- Closes the round opening over a joint's screws on the side of a robot's lower arm. There are two such openings, with the same rim.
- The rim is flat, from 114 to 135 mm across, with four M4 threads on a 124 mm circle.
- Behind it, the tallest screw heads end 1 mm below the rim's face.
- People lean on it: allow 200 N at the middle without touching those heads.
- Welding spatter and dust outside. It comes off for greasing.
- 800 a year.

The 1 mm behind the cover limits how thin it may be. Taken as a disc resting on the 114 mm edge, 2 mm aluminium sinks 0.63 mm under 200 N at its middle, so it stays clear of the screw heads wherever they stand.

So it is a flat disc, 134 mm across, laser-cut from 2 mm 5052 sheet. A pressed dome would be stiffer but needs a tool, and flat sheet already does the job. Aluminium keeps weight off the moving arm, and powder coat protects the face. Four 4.5 mm holes on the 124 mm circle take M4 button screws, with enough play that the cover goes on in any of four positions.

CAD program (CadQuery, mm):

```python
"""Hub cover."""

import cadquery as cq

CLEAR = {3: 3.4, 4: 4.5, 5: 5.5, 6: 6.6, 8: 9, 10: 11, 16: 18}

HUB_COVER_D, HUB_COVER_PCD, COVER_T = 134, 124, 2

result = (
    cq.Workplane("XY")
    .circle(HUB_COVER_D / 2)
    .polarArray(HUB_COVER_PCD / 2, 45, 360, 4)
    .circle(CLEAR[4] / 2)
    .extrude(COVER_T)
)
```
